Encloses the front end of a four-wheeled robot and carries its bumper. One per robot, 300 a year.

Datum: ground at mid-robot; x forward, z up, mm.
- Frame behind it: outer line x/z 149.5/186, 203/141, 203/73, 182/55.5. M4 threads at y ±108.5: on top at x 136.5, mid upper slope, face at z 103, mid lower slope.
- Deck's edge at x 123; side panels' inner faces at y ±119.
- Bumper: two round posts, 10 in diameter, stand on the front face at y ±80, z 112, each held by an M4 screw from behind. Plates of 46 x 12, upright, sit under those screws; the frame is cut away round them.
- Someone may lift the robot by the bumper: 75 N on each post, 31 out from the face.
- Stones and spray outdoors; must come off for service.

Lifting by the bumper is the only load with a figure; knocks on it are to be tested. Each post puts 75 N × 31 mm = 2.3 N m into the face, and the 46 mm plate behind spreads it over the sheet. With that help 2 mm of 5052 aluminium serves, and it stays light.

One sheet covers the top strip, upper slope, face and lower slope. It is laser-cut and bent three times at a 2 mm inside radius, from its edges inward. The bends follow the frame's line, so the cover lies on the frame at every screw. It is 237 mm wide and stops 0.5 mm short of the deck and of each side panel, which leaves room for the powder coat.

Eight 5 mm holes take M4 screws with play for the coat and for the scatter of the bends. The two bumper holes are 4.5 mm, since they place the posts.

The part in CadQuery (millimetres):

```python
"""Front cover."""

import math
import cadquery as cq

BODY_X, BODY_Y = 205, 121
TOP_Z, SHOULDER_Z, CHIN_Z, BELLY_Z = 188, 142, 72, 53
SLOPE = 40  # of the covers, above and below their upright face
PANEL_T = 2
PANEL_R = 2
SEAM = 0.5
INNER_Y = BODY_Y - PANEL_T
M4_CLEAR = 4.5
PANEL_HOLE = 5  # for M4: takes up the coat, and the scatter of bends and welds
SCREW_Y = 108.5
TOP_SCREW_X = 136.5
FACE_SCREW_Z = 103
DECK_X = 123
BAR_Z = 112
POST_Y = 80
SIDES = (1, -1)


def tan(angle):
    return math.tan(math.radians(angle))


def end_outline(inset, low_z):
    """Corners (x, z) of the body's front end from the top down, taken inset below the outer skin and ending at low_z."""
    top = (BODY_X - (TOP_Z - SHOULDER_Z) / tan(SLOPE) - inset * tan(SLOPE / 2), TOP_Z - inset)
    shoulder = (BODY_X - inset, SHOULDER_Z - inset * tan(45 - SLOPE / 2))
    chin = (BODY_X - inset, CHIN_Z + inset * tan(45 - SLOPE / 2))
    return [top, shoulder, chin, (chin[0] - (chin[1] - low_z) / tan(SLOPE), low_z)]


def cover_screws():
    """Planes of the eight screws on the front cover, x along the body's y, z pointing out of it: top strip, slope, face and chin."""
    top, shoulder, chin, low = (cq.Vector(x, 0, z) for x, z in end_outline(0, BELLY_Z))
    seats = [
        (cq.Vector(TOP_SCREW_X, 0, TOP_Z), 0),
        ((top + shoulder) * 0.5, SLOPE),
        (cq.Vector(BODY_X, 0, FACE_SCREW_Z), 90),
        ((chin + low) * 0.5, 180 - SLOPE),
    ]
    return [
        cq.Plane(origin=at, xDir=(0, 1, 0), normal=(math.sin(math.radians(tilt)), 0, math.cos(math.radians(tilt))))
        for at, tilt in seats
    ]


# Section of the folded sheet; its low end is cut square to the chin
outside = [(DECK_X + SEAM, TOP_Z), *end_outline(0, BELLY_Z)]
inside = [
    (DECK_X + SEAM, TOP_Z - PANEL_T),
    *end_outline(PANEL_T, BELLY_Z + PANEL_T * math.cos(math.radians(SLOPE))),
]
cover = cq.Workplane("XZ").polyline(outside + inside[::-1]).close().extrude(INNER_Y - SEAM, both=True)

# Bends
for corners, radius in ((inside, PANEL_R), (outside, PANEL_R + PANEL_T)):
    for x, z in corners[1:-1]:
        cover = cover.edges("|Y").edges(cq.selectors.NearestToPointSelector((x, 0, z))).fillet(radius)

# Screw holes
for plane in cover_screws():
    cover = cover.cut(
        cq.Workplane(plane)
        .pushPoints([(side * SCREW_Y, 0) for side in SIDES])
        .circle(PANEL_HOLE / 2)
        .extrude(-2 * PANEL_T)
    )
cover = cover.cut(
    cq.Workplane("YZ", origin=(BODY_X, 0, BAR_Z))
    .pushPoints([(side * POST_Y, 0) for side in SIDES])
    .circle(M4_CLEAR / 2)
    .extrude(-2 * PANEL_T)
)

result = cover
```
